- Purpose: carry the lower edge of a tablet on an upright plastic holder, and stop it sliding forward when the holder leans 30° toward the user.
- Datum: the holder's front face and the tablet's lower edge.
- The tablet stands 1 mm ahead of the face on a pad and is up to 10 mm thick, 0.7 kg. A soft pad 1 mm thick goes under its edge.
- A charging plug 26 mm wide comes up to the middle of that edge.
- The holder's face is about 45 mm wide here and ends 10 mm below the tablet. Its 2 mm wall can be reached from behind.
- Worst load: 37 N downward, when somebody pushes the tablet home.
- As little of the screen as possible should be covered.
- 3,000 a year.

The plug needs the middle, so the weight goes onto two posts, one on each side. They are 6 mm wide and 34 mm apart between centres, which leaves 28 mm for a 26 mm plug.

A 2 mm thick front plate, 40 mm wide, joins the posts. It starts 12 mm from the holder's face, enough for the pad and an 11 mm tablet. It stands 4 mm above the posts. With the soft pad in place, only 3 mm of the tablet's front is covered, and that holds its foot when the holder leans forward.

I chose PC-ABS for toughness, because people will push tablets down hard. Each post is 7 mm deep in the direction of the load. Half of 37 N at 6 mm from the face gives about 111 N mm, or roughly 3 MPa in the drafted, rounded section.

One 2.2 mm screw from behind goes into a cored hole in each post, so no screw shows. Posts and holes are drafted along one direction, and the mould needs no slides.

The model, in build123d:

```python
"""Ledge. A lip on two posts; the tablet's charging plug passes between them.

x runs across from the tablet's middle, y up, and z back toward the holder from the tablet's rear face.
The holder's front face is at z = 1, and the tablet's lower edge at y = -90.5.
"""

import math
from build123d import *

TABLET_H = 241
TABLET_Y = 30
PILOT_22 = 1.75
HOLDER_FACE = 1
LEDGE_W, LEDGE_T, LEDGE_LIP, LEDGE_LIP_Z, LEDGE_POST = 40, 7, 4, -11, 6  # 28 between the posts, for a 30-pin plug of 26
LEDGE_SCREW_X = (LEDGE_W - LEDGE_POST) / 2
LEDGE_Y = TABLET_Y - TABLET_H / 2 - 1


def tan(degrees):
    return math.tan(math.radians(degrees))


def slab(width, height, radius, z0, z1, draft=1.0, at=(0, 0)):
    """A rounded rectangle at z0 that narrows by the draft toward z1."""
    less = abs(z1 - z0) * tan(draft)
    with BuildPart() as block:
        for z, step in ((z0, 0), (z1, less)):
            with BuildSketch(Plane.XY.offset(z)):
                with Locations(at):
                    RectangleRounded(width - 2 * step, height - 2 * step, max(radius - step, 0.3))
        loft(ruled=True)
    return block.part


def post(at, diameter, z0, z1, draft=0.5):
    """A round post or hole of this diameter at z0, which narrows by the draft toward z1 (widens, if it is negative)."""
    plane = Plane((at[0], at[1], z0), z_dir=(0, 0, 1 if z1 > z0 else -1))
    if not draft:
        return Solid.make_cylinder(diameter / 2, abs(z1 - z0), plane)
    return Solid.make_cone(diameter / 2, diameter / 2 - abs(z1 - z0) * tan(draft), abs(z1 - z0), plane)


def pilot(at, diameter, z0, z1):
    """A deep cored hole for a tapping screw, which has this diameter where the thread grips."""
    return post(at, diameter + 0.1, z0, z1)


LEDGE_SCREWS = [(x, LEDGE_Y - LEDGE_T / 2) for x in (LEDGE_SCREW_X, -LEDGE_SCREW_X)]

middle = LEDGE_Y - LEDGE_T / 2
with BuildPart() as ledge:
    add(slab(LEDGE_W, LEDGE_T + LEDGE_LIP, 2, LEDGE_LIP_Z, LEDGE_LIP_Z - 2, 3, (0, middle + LEDGE_LIP / 2)))
    fillet(ledge.edges().group_by(Axis.Z)[0], 1.2)
    add([slab(LEDGE_POST, LEDGE_T, 2, LEDGE_LIP_Z, HOLDER_FACE, 0.5, at) for at in LEDGE_SCREWS])
    add([pilot(at, PILOT_22, HOLDER_FACE + 1, LEDGE_LIP_Z + 1) for at in LEDGE_SCREWS], mode=Mode.SUBTRACT)

result = ledge.part
```
